Please design the centre plate of a small tracked robot. It ties two sliding axle units together and carries the equipment deck. Datum: midway between the axles, x along the robot, y up.

- Tracks run on both sides and leave a gap of 13 mm.
- Deck: underside at y = 91.1, four M5 screws at x = ±108 and ±142.
- Hull sheets at y = ±49: M3 screws at x = ±82 above, ±82 and ±150 below. The top sheet is open for 100.6 mm in the middle, and from x = ±94.7 outward.
- Each axle unit has a tongue 10 thick and 59.8 high that starts at x = 82. It grows to its full height of 97.8 from x = 137 above and 163 below, and slides 8 outward.
- Its M5 jack screw pushes inward at y = 55, x = 196, with up to 750 N.
- Ten leads or pairs, up to 6.2 thick, rise to the deck at the middle, within x = ±40.

Instruments add 100 N. We need 10 a year, for use in wet and dust.

The 13 mm gap settles the thickness: 10 mm plate leaves 1.5 mm to the tracks on each side. It is 6061, laser-cut, because ten a year justify no tool, and painted against the wet.

The forks guide the tongues, so they are milled after the laser. They are 60 high, for 0.1 mm of play above and below, and their roots at 81 stop 1 mm short of the tongues. Their faces are masked from the paint: a coat of 0.06 mm on both fork and tongue would take up 0.12 mm a side, and jam them. Above each fork a fin reaches out to x = 196, where the jack screw bears. Its underside, at y = 49, clears the axle unit by the same 0.1 mm, so it is masked too. Under the screw's point, about 3.5 mm across, 750 N gives some 78 MPa, well below the yield of 6061.

Three posts rise to the deck through the openings in the top sheet. The middle one has a channel 80 wide, milled to leave a 1.5 mm floor. A 2 mm step round it takes a flush cover, so 6.5 mm remain for the leads. Below it, a window of 120 x 76 opens the plate between the forks.

The part in CadQuery (millimetres):

```python
"""Spine."""

import math
import cadquery as cq

PITCH = 8
TAB_RISE = 5
ROOT_TEETH = 46


def pitch_radius(teeth):
    return PITCH / 2 / math.sin(math.pi / teeth)


CLEAT_H = 17.5
SLAT_T = 1.5
AXLE_Z = pitch_radius(ROOT_TEETH) + TAB_RISE + SLAT_T + CLEAT_H
COARSE = {2.5: 0.45, 3: 0.5, 4: 0.7, 5: 0.8, 6: 1, 8: 1.25}
HULL_H = 98
SPINE_T = 10
FIN_FROM, FIN_TO, FIN_FOOT, FIN_SCREWS = 95, 153, 212, (108, 142)
POST_L, CHANNEL_W, CHANNEL_FLOOR, COVER_T = 100, 80, 1.5, 2  # the harness rises in a covered channel of the middle post
COVER_SCREW_IN = (5, 7)
SPINE_WINDOW = (120, 76, 3)  # length, height, middle above the axles
FLOOR_SPINE_SCREWS = (-150, -82, 82, 150)
TOP_SPINE_SCREWS = (-82, 82)
FORK_R = 3.5
SPINE_FORK = (81, 60)
PRONG_TO, UPPER_PRONG_TO, FIN_END = 162, 136, 196
CASE_HALF = 31
SEAM_Z = 207
RAIL_LIP = 1.4
PANEL_PLAY = 0.3
PANEL_OUT = CASE_HALF - RAIL_LIP - PANEL_PLAY
DECK = (110, 330, 4)
DECK_Z = SEAM_Z - PANEL_OUT - DECK[2]


def corners_of(w, h, x=0, y=0):
    return [(x + i * w / 2, y + j * h / 2) for i in (-1, 1) for j in (-1, 1)]


def both(values):
    return sorted(s * v for v in values for s in (-1, 1))


def tapped(xs, y, way, d, depth):
    """Tapped holes in an edge of the plate, down (way 1) or up (way -1) from y. Threads stand at their major diameter."""
    places = cq.Workplane("XZ", origin=(0, y, 0)).pushPoints([(x, 0) for x in xs])
    thread = places.circle(d / 2).extrude(way * depth)
    core = places.circle((d - COARSE[d]) / 2).extrude(way * (depth + 3 * COARSE[d]))
    return thread.union(core)


FIN_TOP = DECK_Z - AXLE_Z
CHANNEL_FROM = SPINE_WINDOW[2] + SPINE_WINDOW[1] / 2
CHANNEL_L, CHANNEL_MID = FIN_TOP - CHANNEL_FROM, (FIN_TOP + CHANNEL_FROM) / 2
COVER_SCREWS = corners_of(POST_L - 2 * COVER_SCREW_IN[0], CHANNEL_L - 2 * COVER_SCREW_IN[1], 0, CHANNEL_MID)
FORK_OUT = HULL_H / 2 + 20  # the forks' outlines close here, outside the plates


def spine_fork():
    """Each fin reaches over its axle plate, and the jack screw bears on its end."""
    root, half, far = SPINE_FORK[0], SPINE_FORK[1] / 2, FIN_FOOT + 20
    corners = [(root, -half), (PRONG_TO, -half), (PRONG_TO, -FORK_OUT), (far, -FORK_OUT), (far, FORK_OUT), (FIN_END, FORK_OUT), (FIN_END, HULL_H / 2),
               (UPPER_PRONG_TO, HULL_H / 2), (UPPER_PRONG_TO, half), (root, half)]
    outline = cq.Sketch().polygon(corners + corners[:1]).vertices().fillet(FORK_R)
    return cq.Workplane("XY", origin=(0, 0, -SPINE_T / 2)).placeSketch(outline).extrude(SPINE_T)


def spine_blank():
    base = cq.Workplane("XY", origin=(0, 0, -SPINE_T / 2))
    post = base.center(0, FIN_TOP / 2).rect(POST_L, FIN_TOP).extrude(SPINE_T)
    fin = (
        base.polyline([(FIN_FROM, 0), (FIN_FOOT, 0), (FIN_FOOT, HULL_H / 2), (FIN_TO, FIN_TOP), (FIN_FROM, FIN_TOP)])
        .close()
        .extrude(SPINE_T)
    )
    window = base.center(0, SPINE_WINDOW[2]).rect(*SPINE_WINDOW[:2]).extrude(SPINE_T).edges("|Z").fillet(8)
    fork = spine_fork()
    return (
        base.rect(2 * FIN_FOOT, HULL_H)
        .extrude(SPINE_T)
        .union(post)
        .union(fin)
        .union(fin.mirror("YZ"))
        .cut(window)
        .cut(fork)
        .cut(fork.mirror("YZ"))
    )


body = (
    spine_blank()
    .cut(tapped(both(FIN_SCREWS), FIN_TOP, 1, 5, 13))
    .cut(tapped(TOP_SPINE_SCREWS, HULL_H / 2, 1, 3, 8))
    .cut(tapped(FLOOR_SPINE_SCREWS, -HULL_H / 2, -1, 3, 8))
)

cover_seat = cq.Workplane("XY", origin=(0, CHANNEL_MID, SPINE_T / 2)).rect(POST_L, CHANNEL_L).extrude(-COVER_T)
channel = cq.Workplane("XY", origin=(0, CHANNEL_MID, SPINE_T / 2)).rect(CHANNEL_W, CHANNEL_L).extrude(-(SPINE_T - CHANNEL_FLOOR))
cover_holes = (
    cq.Workplane("XY", origin=(0, 0, SPINE_T / 2 - COVER_T))
    .pushPoints(COVER_SCREWS)
    .circle(3 / 2)
    .extrude(-(SPINE_T - COVER_T))
)

result = body.cut(cover_seat).cut(channel).cut(cover_holes)
```
